A crane's bridge runs on two flat-topped steel bars, each 40 mm wide and 40 mm high. The wheels on the first bar guide it with 1.25 mm of play either way; those on the second, wanted here, must accept bars up to 5 mm out of gauge either way, yet never leave their bar. The wheel's axis is 80 mm above the bar, in a carriage 80 mm wide inside, with 115 mm from the axis up to its roof and 100 mm along to its nearer end. Over one wheel in two, a 4 mm sensor cable runs along the carriage's middle, 92 mm above the axis. The wheel turns with a 32 mm axle, by a 10 x 8 x 56 mm key set 5 mm deep in the axle. Load is about 6.5 kN rolling, and 37 kN if the crane strikes an obstacle. Forty a year.

The wheel must float 5 + 1.25 = 6.25 mm either way. A 54 mm tread on a 40 mm bar gives 7 mm. Flanges on both sides still catch the bar: they are 190 mm across, 15 mm higher than the 160 mm tread, and 9 mm thick at the rim. Their inner faces slope slightly, so they slide off the bar's edge rather than climb it. The whole wheel is 76 mm wide and clears the carriage by 2 mm a side, and by 5 mm at its end. The sensor cable lies between the flanges, 10 mm above the tread.

A 40 mm line of contact under 37 kN gives 0.418 x √(37,000 x 206,000 / (40 x 80)) = 645 MPa; normal rolling gives about 270 MPa. C45 suits normal rolling; a strike may mark the tread and the bar.

Forty a year don't pay for a forging die, so the wheel is turned from 200 mm bar. The keyway is broached right through the 32 mm bore, with 0.3 mm of room above the key.

CAD program (build123d, mm):

```python
"""Bridge float wheel."""

import math
from build123d import *

CAR_FLOAT_TREAD = 54
CAR_WHEEL_D = 160
CAR_WHEEL_RIM = 190
CAR_WHEEL_W = 76
CAR_WHEEL_BORE = 32
CAR_WHEEL_KEY = (10, 8, 56, 5)
CUT = Mode.SUBTRACT


def outline(points, plane=Plane.XY):
    """A polygon; a third number rounds that corner."""
    with BuildSketch(plane) as sketch:
        Polygon(*[p[:2] for p in points], align=None)
        for x, y, radius in (p for p in points if len(p) > 2):
            fillet(sketch.vertices().sort_by_distance((x, y, 0))[0], radius)
    return sketch.sketch


def stepped(start, *steps, edge=1.0):
    """A turned contour (diameter, z) from steps (diameter, up to z), with lead-in chamfers; a negative edge gives a bore's."""
    points = []
    for k, (d, end) in enumerate(steps):
        rises = [math.copysign(1, edge) * (d - steps[n][0]) / 4 if 0 <= n < len(steps) else abs(edge) for n in (k - 1, k + 1)]
        first, last = (min(max(rise, 0), abs(edge)) for rise in rises)
        points += [(d - math.copysign(2 * first, edge), start), (d, start + first)] if first else [(d, start)]
        points += [(d, end - last), (d - math.copysign(2 * last, edge), end)] if last else [(d, end)]
        start = end
    return points


def half_section(outer, inner=None):
    inner = inner or [(0, outer[0][1]), (0, outer[-1][1])]
    return outline([(d / 2, z) for d, z in outer + inner[::-1]], Plane.XZ)


def block(xs, ys, zs, mode=Mode.ADD):
    with Locations((sum(xs) / 2, sum(ys) / 2, sum(zs) / 2)):
        Box(*(abs(b - a) for a, b in (xs, ys, zs)), mode=mode)


def keyway_top(key, shaft):
    return shaft / 2 - key[3] + key[1] + 0.3


def keyway(key, shaft, zs):
    block((0, keyway_top(key, shaft)), (-key[0] / 2, key[0] / 2), zs, CUT)


def wheel_contours(tread_d, rim, width, tread, bore):
    side = [(tread_d, tread / 2), (rim, tread / 2 + 2), (rim, width / 2 - 1), (rim - 2, width / 2)]
    return [(d, -z) for d, z in side[::-1]] + side, stepped(-width / 2, (bore, width / 2), edge=-1)


CAR_FLOAT_WHEEL_CONTOURS = wheel_contours(CAR_WHEEL_D, CAR_WHEEL_RIM, CAR_WHEEL_W, CAR_FLOAT_TREAD, CAR_WHEEL_BORE)
contours = CAR_FLOAT_WHEEL_CONTOURS
bore = CAR_WHEEL_BORE
width = CAR_WHEEL_W
key = CAR_WHEEL_KEY

with BuildPart() as part:
    revolve(half_section(*contours), Axis.Z)
    keyway(key, bore, (-width / 2, width / 2))

result = part.part
```
